Round the big burner of a glass-topped hob is a 153 mm hole. Cover it so that a boil-over stays on top, and so that it looks good in black for years of scrubbing.

Heights count from the top of the glass, and positions from the burner's axis.

- A sponge ring, 4.8 mm thick, lies on the glass at 79.4 mm radius. Squeeze it by 20 to 40 per cent.
- The burner cup's neck, 34.6 mm across, comes up through the middle to 9 mm.
- Two posts of the cup, 40 mm left and right, end at 5.2 mm. M3 screws go into them from above, through the burner base, which stands on your part there.
- The ignition electrode and the flame sensor have 8 mm collars, 68.5 mm from the axis: one straight behind, one 24° further anticlockwise.
- Sponge washers lie on the cup's flange, 2 mm up, and seal against your part from below: round the neck one 39.5 mm across and 4.5 mm thick, round each collar one 12 mm across and 3 mm thick.

Flames burn about 15 mm above it. 40,000 a year.

Spills must run outwards, so the dish is highest in the middle. A flat, 92 mm across, rests on the two posts with its top at 6 mm. From there it falls gently, 2 mm in all, then turns down at its edge, about 1 mm above the glass. It is 171 mm across, 9 mm beyond the hole all round.

Over the sponge ring its underside is about 3.4 mm up, which squeezes the ring by 30 per cent.

The middle hole is 35.2 mm, 0.3 mm clear of the neck, and the neck stands 3 mm above the dish as a dam. The collars get 9 mm holes and the screws 4 mm, with room for enamel on the edges. The gaps at the neck and the collars are closed from below by the sponge washers, which the dish squeezes from 4.5 to 3.2 mm at the neck and from 3 to about 2 mm at the collars.

Enamelling-grade steel DC01EK, 0.8 mm thick, is blanked, pressed and then pierced, so the holes stay round. Black vitreous enamel stands the heat and the scrubbing, which paint would not. It cracks on sharp bends, so these have a 3 mm radius.

The model, in CadQuery:

```python
"""Wok dish."""

from math import atan2, cos, radians, sin, tan
import cadquery as cq

CAP_R = {"Small": 26.5, "Medium": 36, "Wok": 64, "Centre": 30}
DISH_R = {"Small": 71, "Medium": 71, "Wok": 85.5}
DISH_SCREW = {"Small": 23.5, "Medium": 26, "Wok": 40}
DISH_Z = 6
DISH_T = 0.8
DISH_FLAT = 46
CUP_R = 15
CUP_WALL = 2.5
SPARK_GAP, PROBE_ANGLE = 3.5, 24  # the electrode stands behind its burner and the thermocouple beside it


def polar(r, angle):
    return r * cos(radians(angle)), r * sin(radians(angle))


def bend_arc(corner, before, after, bend, offset):
    """Start, middle and end of a downward bend, offset from the sheet's middle line."""
    middle = (before + after) / 2
    reach = bend / cos((after - before) / 2)
    x, z = corner[0] - reach * sin(middle), corner[1] - reach * cos(middle)
    return [(x + (bend + offset) * sin(a), z + (bend + offset) * cos(a)) for a in (before, middle, after)]


def probes(size):
    """Where the electrode and the thermocouple stand."""
    wok = size == "Wok"
    return [polar(CAP_R[size] + SPARK_GAP + wok, a) for a in (90, 90 + (PROBE_ANGLE if wok else -PROBE_ANGLE))]


def dish_pressing(size):
    r, flat = DISH_R[size], DISH_Z - DISH_T / 2
    half = DISH_T / 2
    inner, outer = (DISH_FLAT, flat), (r - 3, 3.6)
    # downward slopes of the dish and of its rim
    slope = atan2(flat - 3.6, r - 3 - DISH_FLAT)
    rim_slope = atan2(3.6 + 0.7, 6)
    rim_z = 3.6 - 3 * tan(rim_slope)
    rim_half = half / cos(rim_slope)

    top_in = bend_arc(inner, 0, slope, 3, half)
    top_out = bend_arc(outer, slope, rim_slope, 3, half)
    under_in = bend_arc(inner, 0, slope, 3, -half)
    under_out = bend_arc(outer, slope, rim_slope, 3, -half)

    return (
        cq.Workplane("XZ")
        .moveTo(0, flat + half)
        .lineTo(*top_in[0])
        .threePointArc(top_in[1], top_in[2])
        .lineTo(*top_out[0])
        .threePointArc(top_out[1], top_out[2])
        .lineTo(r, rim_z + rim_half)
        .lineTo(r, rim_z - rim_half)
        .lineTo(*under_out[2])
        .threePointArc(under_out[1], under_out[0])
        .lineTo(*under_in[2])
        .threePointArc(under_in[1], under_in[0])
        .lineTo(0, flat - half)
        .close()
        .revolve(360, (0, 0, 0), (0, 1, 0))
    )


def dish_holes(size):
    return [(0, 0, 2 * (CUP_R + CUP_WALL) + 0.2), *[(s * DISH_SCREW[size], 0, 4) for s in (-1, 1)], *[(*at, 9) for at in probes(size)]]


size = "Wok"

dish = dish_pressing(size)
for x, y, d in dish_holes(size):
    dish = dish.cut(cq.Workplane("XY").center(x, y).circle(d / 2).extrude(2 * DISH_Z))

result = dish
```
